A valve actuator needs an extension on top of its output shaft, to carry switch cams and a position indicator. Zero is the output shaft's top face.

Downward, the output shaft has a 6 mm hole, 12 mm deep, for a press fit. Upward, four cams with 8.03 mm bores stand on each other up to 25.6 mm, each held by an M3 set screw. Higher up the shaft passes a circuit board through a 10 mm hole. The indicator, a plastic cup, rests on the shaft's end at 81.7 mm. It has a seat 4 mm deep with two flats, 6.2 mm apart, and is held down by an M4 screw that reaches 6.2 mm into the shaft. The cup has about 1.3 mm of air around it.

Loads are a few newtons from the switches. The indicator must never slip against the valve. 4,000 a year.

The loads are tiny, so the fits decide the shape. I turn it from 303 stainless, which cuts freely and needs no plating that would spoil the cams' fit.

The spigot is 6.03 mm across and 10 mm long, pressed into the 6 mm hole; the 2 mm left below takes trapped air and chips. Its shoulder seats on the output shaft and sets the height. From there one plain 8 mm diameter runs to the top, so the cams slide down it and can be set at any angle, and the board's hole clears it by 1 mm all round.

Two milled flats, 6 mm apart and 4.5 mm long, key the indicator, so the screw only holds it down and does not carry the turn. The M4 thread is 8 mm deep for a screw that reaches 6.2 mm.

The model, in CadQuery:

```python
"""Cam shaft. Heights count from the actuator's mounting face; the output shaft's top face, the brief's zero, is at CAM_Z = 54.5."""

from math import radians, tan
import cadquery as cq

TIGHT = 0.03
FLAG_TOP = 138
FLAG_WALL = 1.8
PLATE_Z = 50
PLATE_T = 4
CAM_SHAFT_D, CAM_SPIGOT, CAM_FLATS, CAM_FLATS_H = 8, (6, 10), 6, 4
CAM_LIFT = 0.5
PLATE_TOP = PLATE_Z + PLATE_T
CAM_Z = PLATE_TOP + CAM_LIFT
CAM_SHAFT_TOP, FLAG_TAP = FLAG_TOP - FLAG_WALL, 8

EDGE = 0.4  # chamfer at both ends
TAP_D, TAP_PITCH = 4, 0.7

spigot_r = (CAM_SPIGOT[0] + TIGHT) / 2
spigot_z = CAM_Z - CAM_SPIGOT[1]
shaft_r = CAM_SHAFT_D / 2

# The outline (r, z) of the shaft, with its spigot below
shaft = (
    cq.Workplane("XZ")
    .polyline([
        (0, spigot_z),
        (spigot_r - EDGE, spigot_z),
        (spigot_r, spigot_z + EDGE),
        (spigot_r, CAM_Z),
        (shaft_r, CAM_Z),
        (shaft_r, CAM_SHAFT_TOP - EDGE),
        (shaft_r - EDGE, CAM_SHAFT_TOP),
        (0, CAM_SHAFT_TOP),
    ])
    .close()
    .revolve(360, (0, 0), (0, 1))
)

# Two flats at the top
flats = (
    cq.Workplane("XY", origin=(0, 0, CAM_SHAFT_TOP))
    .pushPoints([(0, s * (CAM_FLATS / 2 + 2)) for s in (1, -1)])
    .box(10, 4, 2 * CAM_FLATS_H + 1)
)

# Tapped hole from the top, that ends in a drill's point
drill_r = (TAP_D - TAP_PITCH) / 2
drill_z = CAM_SHAFT_TOP - (FLAG_TAP + 3 * TAP_PITCH)
tapped = (
    cq.Workplane("XZ")
    .polyline([
        (0, CAM_SHAFT_TOP),
        (TAP_D / 2, CAM_SHAFT_TOP),
        (TAP_D / 2, CAM_SHAFT_TOP - FLAG_TAP),
        (drill_r, CAM_SHAFT_TOP - FLAG_TAP),
        (drill_r, drill_z),
        (0, drill_z - drill_r * tan(radians(20))),
    ])
    .close()
    .revolve(360, (0, 0), (0, 1))
)

result = shaft.cut(flats).cut(tapped)
```
